Each driven spoke of a rover's wheel is a steel strip, 60 mm wide and 0.4 mm thick, that runs from the hub to a rim at 228 mm radius. It needs a backing where it leaves the hub, because the strip alone would tire there. Going forward, ten spokes share 14 N m and lean on their backings. When the wheel is coiled for transport the spokes bend away the other way and must lift off freely, while the rim's frames come in to 86 mm radius.

The hub's slot starts 15.4 mm from the axis, leaves 0.7 mm for the backing, and begins to flare open at 24 mm. Two screws clamp strip and backing together; their 2.5 mm dogs pass through at 20.2 mm radius, 6 and 18 mm from the strip's inner edge. We use 100 a year, in dry dust.

I back the spoke the way a leaf spring is built, with a shorter second ply. It is flat spring steel, 0.6 mm thick, which the 0.7 mm of room just takes. It is laser cut from hardened strip, tumbled so no sharp edge scores the spoke, and oiled.

At the slot's mouth each spoke brings 1.4 N m × 204 / 228 = 1.25 N m. The strip alone has a section modulus of 1.6 mm³ and would bear 780 MPa, with more on the spokes nearest the ground. The leaf is 53 mm wide there and three times as stiff. As the plies lie loose on each other, the spoke bends until it rests on the leaf's tip, with about 35 N. That force acts 36 mm from the mouth, so at the mouth the leaf takes 35 N × 36 mm = 1.26 N m, practically the whole moment, at about 400 MPa, and the strip next to none. Just past the tip the strip is alone again and bears 1.4 N m × 168 / 228 = 1.03 N m, or 645 MPa, if all ten share evenly. The leaf thus relieves the strip at the hub, but lowers its highest stress only by about a sixth. Whether the strip lasts at the leaf's tip must still be shown on a loaded wheel.

It tapers from 60 mm at the root to 24 mm at 60 mm radius, since the moment falls toward the tip. The tip's corners are rounded to 4 mm. Ending at 60 mm leaves 26 mm to the coiled rim for the curling spokes. Nothing joins the two plies beyond the screws, so the spoke lifts off freely. Two 3.5 mm eyes take the dogs.

CAD program (CadQuery, mm):

```python
"""Root leaf. A second ply in each slot of the keyed hub. Going forward presses the spoke onto it, and coiling lifts the spoke off it"""

from math import cos, radians, sin
import cadquery as cq

STRIP_W = 60
LANE_GAP = 4
HUB_GAP = 1
STRIP_END_R = 15.5
ROOT_LEAF_T, ROOT_LEAF_R, ROOT_LEAF_TIP, ROOT_LEAF_CORNER_R = 0.6, 60, 24, 4  # behind each driven spoke; its tip stays inside the coiled strips
ANCHOR_R, ANCHOR_Z = 19, (7, 19)
ANCHOR_LEAN = 25
EYE_D, EYE_SHIFT = 3.5, 1.3  # for a dog, and how far from where the screw's axis crosses the strip
LANE_Y = (LANE_GAP + STRIP_W) / 2
EYES = [(ANCHOR_R + EYE_SHIFT * cos(radians(ANCHOR_LEAN)), HUB_GAP / 2 + z + EYE_SHIFT * sin(radians(ANCHOR_LEAN))) for z in ANCHOR_Z]


def root_leaf_outline():
    """x runs outward from the axle, y along it from the wheel's middle."""
    return (
        cq.Sketch()
        .polygon([
            (STRIP_END_R, LANE_Y + STRIP_W / 2),
            (STRIP_END_R, LANE_Y - STRIP_W / 2),
            (ROOT_LEAF_R, LANE_Y - ROOT_LEAF_TIP / 2),
            (ROOT_LEAF_R, LANE_Y + ROOT_LEAF_TIP / 2),
            (STRIP_END_R, LANE_Y + STRIP_W / 2),
        ])
        .vertices(">X")
        .fillet(ROOT_LEAF_CORNER_R)
        .reset()
        .push(EYES)
        .circle(EYE_D / 2, mode="s")
        .reset()
    )


outline = root_leaf_outline()
result = cq.Workplane("XY").placeSketch(outline).extrude(ROOT_LEAF_T)
```
